We need 2,400 carriages a year for the screw-driven slides of a bench autosampler, three in each instrument. Measured from the screw's axis and from the seat of the nut's flange (z 0), a carriage takes a bronze nut of 12.04 mm with a 3 mm flange, four bushes of 8 mm outside and 10 mm length on 6 mm rods at x ±13, and a 6 x 3 mm magnet 10 mm behind the axis at x 8, z 47; the driven parts are held by M4 screws at x ±11, z 32 and 48, and must pass in front of the frame's ends, which reach 18 mm forward. Those ends are 133.9 mm apart and the travel is 71 mm; a cover stands 11 mm behind the axis, and the worst load is 34 N along the travel, 94 mm in front of the rods, with a bush friction of 0.17.

A load 94 mm off the rods tries to tip the carriage, so the bushes should stand far apart. The frame allows 133.9 - 71 - 3 = 59.9 mm of length. The block is 56 mm long, with a bush at each end of both rod bores, 46 mm apart between centres. Each end then takes 34 x 94 / 46 = 69.5 N, and drag is 2 x 69.5 x 0.17 = 24 N.

It is milled from aluminium 6061, which also leaves the magnet's field alone. The nut's bore and both rod bores are reamed in one set-up, since the slide binds if they aren't parallel. Between them stand 3 mm of metal.

The front face lies 20 mm before the screw's axis, so bolted parts clear the frame's ends by 2 mm. Its M4 threads are 10 mm deep, and their drill holes stop 3.9 mm short of the rod bores. The back lies 10 mm behind the axis, 1 mm from the cover.

CAD program (CadQuery, mm):

```python
"""Carriage. The screw's axis lies at y -70, and the front faces -y."""

import cadquery as cq

SCREW_Y = -70
ROD_X = 13
RODS = [(-ROD_X, SCREW_Y), (ROD_X, SCREW_Y)]
CARRIAGE_L = 56
CARRIAGE_Y = (-90, -60)
CARRIAGE_HOLES = [(x, z) for x in (-11, 11) for z in (32, 48)]
HOME_MAGNET = (8, 47)
PITCH = {3: 0.5, 4: 0.7, 5: 0.8, 6.35: 0.907, 8: 1.25}


def across(y):
    """x, z; its height runs toward -y"""
    return cq.Workplane("XZ", origin=(0, y, 0))


def tapped(body, d, depth, at, on):
    """A blind thread, drilled three pitches deeper."""
    body = body.copyWorkplane(on).pushPoints(at).circle(d / 2).cutBlind(-depth)
    return (
        body.copyWorkplane(on)
        .pushPoints(at)
        .circle((d - PITCH[d]) / 2)
        .cutBlind(-(depth + 3 * PITCH[d]))
    )


carriage = (
    cq.Workplane("XY", origin=(-19.5, CARRIAGE_Y[0], 0))
    .box(39, CARRIAGE_Y[1] - CARRIAGE_Y[0], CARRIAGE_L, centered=False)
    .copyWorkplane(cq.Workplane("XY"))
    .moveTo(0, SCREW_Y)
    .circle(12 / 2)
    .pushPoints(RODS)
    .circle(8 / 2)
    .cutBlind(CARRIAGE_L)
)
carriage = tapped(carriage, 4, 10, CARRIAGE_HOLES, across(CARRIAGE_Y[0]))
carriage = (
    carriage.copyWorkplane(across(CARRIAGE_Y[1]))
    .pushPoints([HOME_MAGNET])
    .circle(6.1 / 2)
    .cutBlind(3)
)

result = carriage
```
